A servo motor built into an aluminium housing needs its outer end shut, so that no finger, chip or dust reaches the rotor. The housing ends in a round recess, 50 mm wide and 3.5 mm deep from the outer face, with a ledge at its bottom that leaves a 42 mm opening; nothing may stand out beyond the outer face, which is the robot's highest point on one axis and the end of a moving arm on the other. It sees only knocks and a leaning hand, is opened only if the motor itself is replaced, and 600 a year are required.

The ledge is 4 mm wide. An M3 thread in it would leave 0.5 mm of metal on each side, so screws are out. As the end stays shut for the motor's life, I bond the lid in. That seals the whole rim and leaves the face smooth.

It is a plain disc, 3.5 mm thick, which makes it flush with the housing. The ledge supports it all round against a push from outside. The diameter is 49.96 mm, so the adhesive has 0.04 mm in the 50 mm recess.

The inner edge has a 0.5 mm chamfer that guides it in and leaves room for surplus adhesive. The outer edge is broken by 0.3 mm.

I turn it from 6061 bar, part it off and face it to length. The same metal as the housing grows with it when the motor warms, which spares the bond. Anodising matches its surroundings.

The model, in FreeCAD:

```python
"""Motor lid."""

import FreeCAD as App
import Part
from FreeCAD import Vector

LEAD_IN = 0.5  # chamfer on the edge that goes in first
RING_EDGE = 0.3
PILOT_D = 50
PILOT_DEEP = 3.5
BOND_GAP = 0.04


def lid_profile():
    """From the end that goes in first."""
    outside = PILOT_D - BOND_GAP  # leaves room for the adhesive in the housing's recess
    return [(outside - 2 * LEAD_IN, PILOT_DEEP), (outside, PILOT_DEEP - LEAD_IN), (outside, RING_EDGE), (outside - 2 * RING_EDGE, 0)]


profile = [(0, 0), (0, PILOT_DEEP), *lid_profile()]

points = [Vector(d / 2, 0, z) for d, z in profile]
face = Part.Face(Part.makePolygon(points + points[:1]))
body = face.revolve(Vector(0, 0, 0), Vector(0, 0, 1), 360)

result = body
Part.show(result)
```
